The outer end of a combat robot's left wheel needs a carrier that also holds the side armour; the yearly need is three. Measure x outboard from the robot's middle, y forward from the wheel axis and z from the ground, with the axis at z 37.5.
A 6 × 15 × 5 ball bearing sits at x 215 to 220, and a 29.5 mm flange turns inboard of it up to x 213. The only support is the end of a 10 mm cross plate at x 213, y 40 to 50, z 10 to 32, with M5 threads at z 15.5 and 27. A plastic guard lies at x 223, held by M5 screws at y 22, z 18.5, 29.5 and 46.5, and an M8 at y 32, z 37.5. Two wear caps, 20 × 8, sit at y −22, centred on z 19 and 45, each with two M4 screws 12 apart. Landings put 0.3 kN on the bearing.

The bearing hangs 45 mm behind the support, so a landing turns the bracket with 300 N × 45 mm = 13.5 N m. A groove 2 mm deep fits over the cross plate's end with 0.05 mm of play each side and takes that moment, so the two M5 screws are left with clamping and the 300 N itself. They are countersunk, because the guard lies over them.

The bracket is milled from 12 mm 6061 plate. Behind y 17 it is cut back to 8 mm, which leaves 2 mm between it and the turning flange. The bearing's seat is 5 mm deep and leaves a 3 mm wall outside; a 12.5 mm hole through that wall keeps the inner ring free.

All guard threads run through the full 12 mm. The rear edge, 8 mm thick, takes the M4 threads of the caps. A 5 mm notch between the caps opens the bearing seat to the rear, and a window below the bearing saves mass.

The model, in CadQuery:

```python
"""Outer bracket left.

X is the brief's y and Y its z; Z points inboard from the inner face, which lies at x 211.
It is drawn as the right-hand bracket, with Z outboard, and mirrored at the end.
"""

import math
import cadquery as cq

LEAD_IN = 0.5
PITCH = {3: 0.5, 4: 0.7, 5: 0.8, 6: 1, 8: 1.25}  # ISO metric coarse
CLEARANCE = {3: 3.4, 4: 4.5, 5: 5.5, 6: 6.6, 8: 9}
COUNTERSINK = {3: 6.8, 4: 9, 5: 11.3}  # for ISO 10642 heads
JIG_POINT = 118  # HSS drills on the drill press
WHEEL_D = 75  # the tyre's full height
WHEEL_Z = WHEEL_D / 2
RAIL_T = 12
BULKHEAD_Y, BULKHEAD_T = 40, 10  # the cross plate that carries this bracket
BEAM_LET_IN = 2
BEAM_PLAY = 0.05
BEAM_SCREW_Z = (15.5, 27)
BRACKET_Z = (9, 55)
BRACKET_REAR = -22
BRACKET_STEP_Y, BRACKET_THIN = 17, 8  # behind the step it is thinner, and clears the tie flange
BRACKET_NOSE_Y, BRACKET_NOSE_Z = (27, 53), (9, 35)
BRACKET_WINDOW = ((-7, 13), (14, 13), (14, 26), (-7, 26))
BRACKET_WINDOW_RADIUS = 4.5
CAP_Z = (19, 45)
CAP_LENGTH, CAP_PITCH = 20, 12
CAP_NOTCH_Z = (CAP_Z[0] + CAP_LENGTH / 2 + 1, CAP_Z[1] - CAP_LENGTH / 2)
CAP_NOTCH_Y = (BRACKET_REAR - 3, -3)
GUARD_BOLTS = ((22, 18.5), (22, 29.5), (22, 46.5))
GUARD_MAIN_BOLT = (32, WHEEL_Z)
END_BEARING = (6, 15, 5)  # 696
END_BEARING_RELIEF = 12.5


def point_length(d, angle):
    return d / 2 / math.tan(math.radians(angle / 2))


def tapped_blind(size, length):
    """The cutter for a blind tapped hole that runs along +X from the origin."""
    drill_d = size - PITCH[size]
    depth = length + 3 * PITCH[size]
    return (
        cq.Workplane("XY")
        .polyline([
            (0, 0),
            (0, size / 2),
            (length, size / 2),
            (length, drill_d / 2),
            (depth, drill_d / 2),
            (depth + point_length(drill_d, JIG_POINT), 0),
        ])
        .close()
        .revolve(360, (0, 0, 0), (1, 0, 0))
    )


BULKHEAD_MID_Y = BULKHEAD_Y + BULKHEAD_T / 2
BEAM_SCREWS = [(BULKHEAD_MID_Y, z) for z in BEAM_SCREW_Z]
CAP_SCREW_Z = [z + way * CAP_PITCH / 2 for z in CAP_Z for way in (-1, 1)]
BRACKET_STEP = RAIL_T - BRACKET_THIN


def bracket_blank():
    (low, high), (root, nose) = BRACKET_Z, BRACKET_NOSE_Y
    window = (
        cq.Workplane("XY")
        .polyline(BRACKET_WINDOW)
        .close()
        .extrude(RAIL_T)
        .edges("|Z")
        .fillet(BRACKET_WINDOW_RADIUS)
    )
    return (
        cq.Workplane("XY")
        .polyline([(BRACKET_REAR, low), *[(nose, z) for z in BRACKET_NOSE_Z], (root, high), (BRACKET_REAR, high)])
        .close()
        .extrude(RAIL_T)
        .edges("|Z and >X")
        .fillet(3)
        .edges("|Z")
        .edges(cq.selectors.NearestToPointSelector((root, high, RAIL_T / 2)))
        .fillet(6)
        .cut(window)
    )


def cap_notch():
    """The notch between the two caps; it opens the bearing's seat to the rear."""
    width = CAP_NOTCH_Z[1] - CAP_NOTCH_Z[0]
    return (
        cq.Workplane("XY")
        .center(sum(CAP_NOTCH_Y) / 2, sum(CAP_NOTCH_Z) / 2)
        .slot2D(CAP_NOTCH_Y[1] - CAP_NOTCH_Y[0] + width, width)
        .extrude(BRACKET_STEP + END_BEARING[2])
    )


def make_outer_bracket_right():
    step = cq.Workplane("XY", origin=(BRACKET_STEP_Y - WHEEL_D / 2, WHEEL_Z, 0)).box(
        WHEEL_D, WHEEL_D, BRACKET_STEP, centered=(True, True, False)
    )
    # the groove that locates it on the bulkhead
    groove = cq.Workplane("XY", origin=(BULKHEAD_MID_Y, WHEEL_Z, 0)).box(
        BULKHEAD_T + 2 * BEAM_PLAY, WHEEL_D, BEAM_LET_IN, centered=(True, True, False)
    )
    seat = cq.Workplane("XY", origin=(0, WHEEL_Z, BRACKET_STEP)).circle(END_BEARING[1] / 2).extrude(END_BEARING[2])
    relief = cq.Workplane("XY", origin=(0, WHEEL_Z, 0)).circle(END_BEARING_RELIEF / 2).extrude(RAIL_T)

    bracket = (
        bracket_blank()
        .cut(step)
        .cut(groove)
        .cut(seat)
        .edges("%CIRCLE")
        .edges(cq.selectors.BoxSelector((-1, WHEEL_Z - 1, BRACKET_STEP - 1), (1, WHEEL_Z + 1, BRACKET_STEP + 1)))
        .chamfer(LEAD_IN)
        .cut(relief)
        .cut(cap_notch())
    )
    bracket = (
        bracket.faces(">Z")
        .workplane(origin=(0, 0, RAIL_T))
        .pushPoints(GUARD_BOLTS)
        .hole(5)
        .pushPoints([GUARD_MAIN_BOLT])
        .hole(8)
        .pushPoints(BEAM_SCREWS)
        .cskHole(CLEARANCE[5], COUNTERSINK[5], 90)
    )
    cap_screw_hole = tapped_blind(4, 9.5)
    for z in CAP_SCREW_Z:
        bracket = bracket.cut(cap_screw_hole.translate((BRACKET_REAR, z, RAIL_T - BRACKET_THIN / 2)))
    return bracket


result = make_outer_bracket_right().mirror("XY")
```
